This link joins shoulder and elbow of a laboratory robot and houses a motor and electronics. Datum: shoulder axis, top face; x runs to the elbow, depths go down.

- Shoulder pulley above: 42 mm ring projecting 2 mm; four M4 on a 52 mm circle; 3 mm dowel at x = 26; central cables
- Elbow post at x = 225, depth 30.5: 26 mm pilot, 2 mm high; four M4 on a 46 mm circle; an 85 mm pulley turns below
- Stop bush 18 x 24 mm, above that depth, at x = 260.5
- Motor 60 mm across, 34 mm high, at x = 144; its plate seats at depth 39
- Two stacked boards, 74 x 80 mm, at x = 72, needing cooling
- Release button under x = -8, 1.8 mm proud
- Cover below, 2.5 mm thick, carries the button; five M3: at x = -42, at x = 18, y = ±42, and at x = 186, y = ±41
- Under the roof: two cable clips, M4 at x = 0, y = ±26; earth terminal, M4 at x = -26
- The next link sweeps at depth 66.5
- 150 N down, 433 mm from the shoulder
- Touched by hands; 300 a year

The link must be stiff, light and open from below for its motor and boards. I mill it from solid 6061: 300 a year do not need a casting tool. The metal also takes the drives' heat.

The outline is two round ends, 49 and 48 mm in radius, with tangents between. Walls are 3 mm. The roof is 9 mm thick where the pulley's screws and the boards hang, and 4 mm over the motor, which leaves it 1 mm of air. Ledges beside the motor carry its plate. A slot 18 mm wide leads cables over the elbow post.

The link is 65 mm deep at the elbow. Its underside rises 2° toward the shoulder from x = 168, about 6 mm at the button. Without that, the button would strike the next link, which passes at 1.5 mm.

Deep pockets have 8.5 mm corners for a 16 mm cutter. The top edge is rounded by 2 mm for hands. The lower edge round the elbow, where the cover stops short, would be left sharp under the same hands, so it is broken by 0.5 mm. The link is painted, but its seats, its threads and the metal under the earth terminal stay bare.

The model, in CadQuery:

```python
"""Inner link."""

import math
import cadquery as cq

INNER_L = 225
SHEET = 2.5
WALL = 3
EDGE_R = 2
LEAD_IN = 0.5
BIG_R = 8.5
PITCH = {2: 0.4, 2.5: 0.45, 3: 0.5, 4: 0.7, 5: 0.8, 6: 1}
CLEAR = {2: 2.4, 2.5: 2.9, 3: 3.4, 4: 4.5, 5: 5.5, 6: 6.6}
DRILL_POINT = 0.3
BELT_PITCH = 3  # 3MGT, the 3 mm GT tooth
PINION_TEETH = 18
JOINT_TEETH = 90
ELBOW_BELT = 339
LINK_EARTH = (-26, 0)
LARGE = dict(bearing=(30, 42, 7), pilot=26, pilot_h=2, circle=46, screw=4, seat=34.5, hub_circle=52, dowel=3)
RING_SEAT = 2
PILOT_RELIEF = 0.3  # over a spindle's pilot, so that only its flange bears
STOP_R = 35.5
STOP_BUSH = 18
STOP_BUSH_L = 24
RUBBER_FIT = 0.3
SHOULDER_R = 49
ELBOW_R = 48
INNER_H, INNER_SLOPE, INNER_KINK = 65, 2, 168  # the underside rises from the kink toward the shoulder
INNER_NOSE = dict(start=20, room=45)  # a link's wall comes down to its underside round the next joint
CLIP_SCREWS = [(0, s * LARGE["hub_circle"] / 2) for s in (-1, 1)]
PAD_T, CABLE_SLOT, CABLE_HOLE, COVER_BOSS = 9, 18, 25, 11
INNER_ROOF, INNER_BAY, INNER_LEDGE, ELBOW_MOTOR_Z = 4, (113, 194), (36.5, 176), 26
ELBOW_PLATE_SCREWS = [(x, y) for x in (-20, 20) for y in (-41, 41)]
INNER_SLOPE_SCREWS, INNER_FLAT_SCREWS = [(-42, 0), (18, -42), (18, 42)], [(186, -41), (186, 41)]
BOARD_INSET = 4
STANDOFF_STUD = 4.5
MAIN_BOARD = (74, 80)
MAIN_BOARD_X = 72
SIDES = {"top": 0, "below": 180}


def spots(side, level, points):
    """Places on a face that looks to that side, their z pointing out of it."""
    return [cq.Location((x, y, level), (1, 0, 0), SIDES[side]) for x, y in points]


def polar(r, angle, about=(0, 0)):
    return about[0] + r * math.cos(math.radians(angle)), about[1] + r * math.sin(math.radians(angle))


def bolt_circle(d, count=4, about=(0, 0)):
    return [polar(d / 2, (k + 0.5) * 360 / count, about) for k in range(count)]


def shifted(points, x, y=0):
    return [(a + x, b + y) for a, b in points]


def turned(profile):
    """The solid of a profile (radius, z) about z."""
    return cq.Workplane("XZ").polyline(profile).close().revolve(360, (0, 0, 0), (0, 1, 0))


def bore_out(body, places, profile):
    cutter = turned([(0, 0), *profile, *([(0, profile[-1][1])] if profile[-1][0] else [])]).val()
    return body.cut(cq.Workplane().newObject([cutter.moved(place) for place in places]))


def drill(body, places, d, depth):
    return bore_out(body, places, [(d / 2, 0), (d / 2, -depth)])


def tap(body, places, d, grip):
    """Blind threads for screws that enter by grip."""
    depth, core, beyond = grip + 2 * PITCH[d], d - PITCH[d], 2 * PITCH[d]
    step = [(core / 2, -depth), (core / 2, -depth - beyond)]
    return bore_out(body, places, [(d / 2, 0), (d / 2, -depth), *step, (0, -depth - beyond - DRILL_POINT * core)])


def seat(body, places, d, depth):
    """A round seat with its lead-in."""
    return bore_out(body, places, [(d / 2 + LEAD_IN, 0), (d / 2, -LEAD_IN), (d / 2, -depth)])


def span(x0, x1, y0, y1):
    """A block between limits, as high as the link."""
    return cq.Workplane().moveTo((x0 + x1) / 2, (y0 + y1) / 2).rect(abs(x1 - x0), abs(y1 - y0)).extrude(-INNER_H)


def discs(points, d):
    return cq.Workplane().pushPoints(points).circle(d / 2).extrude(-INNER_H)


def cutter_corners(room, r):
    """Gives a pocket the round corners of its cutter."""
    wires = [
        outer
        for wire in room.faces(">Z").wires().vals()
        for inner in wire.offset2D(-r)
        for outer in inner.offset2D(r)
    ]
    return cq.Workplane().newObject(wires).toPending().extrude(-INNER_H)


def link_outline(length, r0, r1):
    """Two round ends and their tangents."""
    a = math.degrees(math.acos((r0 - r1) / length))
    return (
        cq.Workplane()
        .moveTo(*polar(r0, -a))
        .lineTo(*polar(r1, -a, (length, 0)))
        .threePointArc((length + r1, 0), polar(r1, a, (length, 0)))
        .lineTo(*polar(r0, a))
        .threePointArc((-r0, 0), polar(r0, -a))
        .close()
    )


def pitch_r(teeth):
    return teeth * BELT_PITCH / (2 * math.pi)


def belt_length(distance, teeth0, teeth1):
    """The pitch line round two wheels, the larger one first."""
    r0, r1 = pitch_r(teeth0), pitch_r(teeth1)
    a = math.acos((r0 - r1) / distance)
    return 2 * (math.pi - a) * r0 + 2 * a * r1 + 2 * math.sqrt(distance**2 - (r0 - r1) ** 2)


def fitted(length, teeth0, teeth1, low, high):
    """The distance between low and high at which two wheels stretch a belt of that length."""
    for _ in range(40):
        middle = (low + high) / 2
        low, high = (middle, high) if belt_length(middle, teeth0, teeth1) < length else (low, middle)
    return low


ELBOW_STOP = [(INNER_L + STOP_R, 0)]
ELBOW_SEAT = LARGE["seat"] - INNER_H
UNDERSIDE = cq.Location((INNER_KINK, 0, -INNER_H), (0, 1, 0), INNER_SLOPE) * cq.Location((-INNER_KINK, 0, 0))  # the inner link's sloping face
ELBOW_MOTOR_X = INNER_L - fitted(ELBOW_BELT, JOINT_TEETH, PINION_TEETH, 60, 120)


def board_holes(size, x=0):
    return [(x + a * (size[0] / 2 - BOARD_INSET), b * (size[1] / 2 - BOARD_INSET)) for a in (-1, 1) for b in (-1, 1)]


def spindle_seat(body, j, at, z):
    """Pilot and threads for a spindle."""
    body = seat(body, spots("below", z, [at]), j["pilot"], j["pilot_h"] + PILOT_RELIEF)
    return tap(body, spots("below", z, bolt_circle(j["circle"], about=at)), j["screw"], 3 + j["screw"])


def hub_face(body, j, thickness, bore):
    """Seat, screw holes and dowel hole by which the body hangs from a joint pulley."""
    body = seat(body, spots("top", 0, [(0, 0)]), j["bearing"][1], RING_SEAT)
    body = drill(body, spots("top", 0, [(0, 0)]), bore, thickness)
    body = drill(body, spots("top", 0, bolt_circle(j["hub_circle"])), CLEAR[j["screw"]], thickness)
    return drill(body, spots("top", 0, [(j["hub_circle"] / 2, 0)]), j["dowel"], thickness)


def link_rooms(length, r0, r1, nose, bosses, bay, ledge):
    # The hollow of a link, from its open underside up: all of it, between the motor's ledges, short of the spindle's pad, and the motor bay with the cable slot
    whole = (
        link_outline(length, r0 - WALL, r1 - WALL)
        .extrude(-INNER_H)
        .cut(span(length - nose["start"], length + r1, -r0, r0))
        .union(discs([(length, 0)], 2 * nose["room"]))
        .cut(discs(bosses, COVER_BOSS))
    )
    whole = cutter_corners(whole, BIG_R)

    between = whole
    for s in (-1, 1):
        between = between.cut(span(bay[0], ledge[1], s * ledge[0], s * r0).edges("|Z").fillet(4))
    between = cutter_corners(between, BIG_R + 0.1)

    short = between.cut(span(bay[1], length + r0, -r0, r0)).union(
        span(bay[1] - 10, length + CABLE_SLOT / 2, -CABLE_SLOT / 2, CABLE_SLOT / 2)
    )
    short = cutter_corners(short, BIG_R + 0.2)

    motor_bay = cutter_corners(short.cut(span(-r0, bay[0] - 2, -r0, r0)), BIG_R + 0.3)
    return whole, between, short, motor_bay


def underside_profile(rise):
    """A line in the inner link's side view that runs rise above its underside."""
    back, z = -SHOULDER_R - 1, rise - INNER_H
    return [(back, z + (INNER_KINK - back) * math.tan(math.radians(INNER_SLOPE))), (INNER_KINK, z), (INNER_L - INNER_NOSE["start"], z)]


def inner_cover_screws(rise):
    return [UNDERSIDE * p for p in spots("below", rise, INNER_SLOPE_SCREWS)] + spots("below", rise - INNER_H, INNER_FLAT_SCREWS)


whole, between, short, bay = link_rooms(INNER_L, SHOULDER_R, ELBOW_R, INNER_NOSE, INNER_SLOPE_SCREWS + INNER_FLAT_SCREWS, INNER_BAY, INNER_LEDGE)
ledge, rim = ELBOW_MOTOR_Z - INNER_H, underside_profile(SHEET)

link = link_outline(INNER_L, SHOULDER_R, ELBOW_R).extrude(-INNER_H)
link = link.faces(">Z").edges().fillet(EDGE_R)
link = link.faces("<Z").edges().chamfer(LEAD_IN)  # for hands, round the elbow; the cover's seat takes the rest away
link = link.cut(
    cq.Workplane("XZ")
    .polyline([*rim, (rim[-1][0], -INNER_H), (rim[0][0], -INNER_H)])
    .close()
    .extrude(SHOULDER_R + 1, both=True)
)
for room, roof in ((whole, ledge), (between, ELBOW_SEAT), (short, -PAD_T), (bay, -INNER_ROOF)):
    link = link.cut(room.translate((0, 0, roof)))
link = hub_face(link, LARGE, PAD_T, CABLE_HOLE)
link = drill(link, spots("top", 0, [*CLIP_SCREWS, LINK_EARTH]), 4, PAD_T)
link = spindle_seat(link, LARGE, (INNER_L, 0), ELBOW_SEAT)
link = drill(link, spots("below", ELBOW_SEAT, ELBOW_STOP), STOP_BUSH - RUBBER_FIT, STOP_BUSH_L)  # the spindle's flange keeps the bush in
link = tap(link, spots("below", ledge, shifted(ELBOW_PLATE_SCREWS, ELBOW_MOTOR_X)), 3, 7)
link = tap(link, spots("below", -PAD_T, board_holes(MAIN_BOARD, MAIN_BOARD_X)), 3, STANDOFF_STUD)
link = tap(link, inner_cover_screws(0), 3, SHEET + 5.5)

result = link
```
